Everything in a prosthetic palm is fixed to this base; 150 are needed a year. Datum: the wrist's bending axis, x toward the fingers, y toward the thumb. Four finger drives, 14 mm wide, stand on its top face at z = −4 mm. Their knuckles are at (103, 27.5), (104, 8.5), (94, −11) and (86, −29.5), splayed 2, 4, 7 and 13° toward the little finger, with M2.5 threads 14.5 and 21 mm behind each and nothing allowed nearer than 7.5 mm; the flat of each drive's foot ends at 8.3 mm and curves down from there. The wrist piece, 11 mm wide and ending at x = 43, has M3 threads at x = 24.5, 31.5, 38.5 on y = 0; the thumb post, below, at (29.5, 19) and (43, 19). Cover screws, M2.5, pass at (27, −18), (71, 20), (70, 2.3); board posts, on M2 studs 3 mm long that screw into the plate, stand at (28, −10), (62, 20.3), (62, 2.2); a cover's 2.8 mm locating peg enters at (59.5, −15.7). Supply leads need tying down near (22, 8). The wrist collar sweeps to x = 17. Payload: 34 N at x = 85.

All the drives share one seat height, so a flat plate does the job: 7075-T6, laser-cut, countersunk, tapped and anodised, with no bends. The three 2 mm holes for the board posts are drawn at thread size: they are drilled 1.6 mm and tapped M2.

It is 3.04 mm thick. A sunk M3 head takes 1.7 mm of that and leaves 1.3 mm under it; the heads lie level with the underside.

Where the wrist piece ends, at x = 43 mm, the payload bends the plate with 34 × 42 mm = 1.4 N m. About 50 mm of width is left there beside the post's hole, but the wrist piece holds only 11 mm of it. If that strip carried all the bending, it would bear 6 × 1,430 / (11 × 3.04²) = 84 MPa, about a sixth of the 500 MPa at which 7075-T6 yields.

The front edge steps back with the knuckles and ends 8.5 mm or more behind each, so the folding fingers stay clear. It bends slightly where the index drive begins. Cut straight across the middle and index drives, it would reach to 7.9 mm under the index drive, 0.4 mm past the flat of the foot, and its top corner would lift the foot by 0.05 mm. With the bend it stops 0.2 mm short of the end of the flat, and needs no chamfer. The heel starts at x = 19 mm, 2 mm beyond the collar's sweep.

Two 3.5 mm holes, 5.4 mm apart, take a cable tie for the supply leads. Five larger holes lighten the plate.

CAD program (CadQuery, mm):

```python
"""Chassis."""

import cadquery as cq

PLATE_PROP = (59.5, -15.7)
PROP_PILOT = (3, 2.5)
SWING_AT = (0, 19, -17)
KNUCKLE_Z = -3
FINGERS = {"index": (103, 27.5, -2, 14, "long"), "middle": (104, 8.5, -4, 15, "long"), "ring": (94, -11, -7, 18, "long"), "little": (86, -29.5, -13, 20, "short")}
HOUSING_W = 14
FOOT_Z = -1
FOOT_SCREWS = (-14.5, -21)
SEAT_END = -8.5
PLATE_T = 3.04
PLATE_TOP = KNUCKLE_Z + FOOT_Z
PLATE_Z = PLATE_TOP - PLATE_T
TONGUE_SCREWS, POST_SCREWS = (24.5, 31.5, 38.5), (29.5, 43)
FRAME_SCREWS = [(27, -18), (71, 20)]
LID_SCREWS = [(70, 2.3)]
PLATE_HEEL = [(58, 35, 3), (52, 27, 3), (19, 27, 6), (19, -20, 4), (40, -26, 20), (68, -33, 10)]
PLATE_HOLES = [(52, -9, 10), (54, 8, 6), (64, 27, 6), (38, -15, 7), (36, 10, 6), (*PLATE_PROP, PROP_PILOT[0])]
DRIVER_HOLES = [(28, -10), (62, 20.3), (62, 2.2)]
TIE_AT, TIE_HOLE_D, TIE_SPAN = (22.5, 8.5), 3.5, 5.4  # a cable tie through two holes holds the supply down beside the wrist piece, out of the way of the collar's rim


def rounded(corners, z):
    """The closed outline at height z through corners (x, y, radius), given anticlockwise."""
    arcs = []
    for p, (x, y, r), q in zip(corners[-1:] + corners[:-1], corners, corners[1:] + corners[:1]):
        corner = cq.Vector(x, y)
        a, b = (cq.Vector(*p[:2]) - corner).normalized(), (cq.Vector(*q[:2]) - corner).normalized()
        reach = r * (1 + a.dot(b)) / abs(a.cross(b).z)
        arcs.append((corner + a * reach, corner + b * reach))
    start = arcs[-1][1]
    outline = cq.Workplane("XY", origin=(0, 0, z)).moveTo(start.x, start.y)
    for begin, end in arcs:
        outline = outline.lineTo(begin.x, begin.y).tangentArcPoint(end, relative=False)
    return outline.close()


def countersink(x, y, d, deep):
    """The hole for an ISO 10642 screw whose head is level with the underside of the plate."""
    head = 2.24 * d + 0.1
    half = [(0, 4), (head / 2, 4), (head / 2, 0.05), (0.55 * d, 0.05 - head / 2 + 0.55 * d), (0.55 * d, -deep), (0, -deep)]
    return (
        cq.Workplane("XZ")
        .polyline(half)
        .close()
        .revolve(360, (0, 0, 0), (0, 1, 0))
        .rotate((0, 0, 0), (1, 0, 0), 180)
        .translate((x, y, PLATE_Z))
    )


def knuckle(name):
    """The frame of a digit's drive, in the hand."""
    x, y, splay, *_ = FINGERS[name]
    return cq.Location((x, y, KNUCKLE_Z), (0, 0, splay))


def on_plate(name, x, y):
    return (knuckle(name) * cq.Location((x, y, 0))).toTuple()[0][:2]


FOOT_HOLES = [on_plate(name, x, 0) for name in FINGERS for x in FOOT_SCREWS]
POST_HOLES = [(x, SWING_AT[1]) for x in POST_SCREWS]
TIE_HOLES = [(TIE_AT[0], TIE_AT[1] + side * TIE_SPAN / 2) for side in (1, -1)]


def chassis_outline():
    half = HOUSING_W / 2
    # both corners of the index drive are given, so that the edge stays under the flat of its foot
    front = [("little", -half), ("little", half + 2.5), ("ring", -half), ("ring", half + 2.5), ("middle", -half), ("index", -half), ("index", half)]
    return rounded(PLATE_HEEL + [(*on_plate(name, SEAT_END, y), 1) for name, y in front], PLATE_Z)


plate = chassis_outline().extrude(PLATE_T)
for x, y, d in PLATE_HOLES + [(*at, 2.9) for at in FRAME_SCREWS + LID_SCREWS] + [(*at, 3.4) for at in POST_HOLES] + [(*at, 2) for at in DRIVER_HOLES] + [(*at, TIE_HOLE_D) for at in TIE_HOLES]:
    plate = plate.cut(cq.Workplane("XY", origin=(x, y, PLATE_Z - 1)).circle(d / 2).extrude(PLATE_T + 2))
for x, y in FOOT_HOLES:
    plate = plate.cut(countersink(x, y, 2.5, 4))
for x in TONGUE_SCREWS:
    plate = plate.cut(countersink(x, 0, 3, 4))

result = plate
```
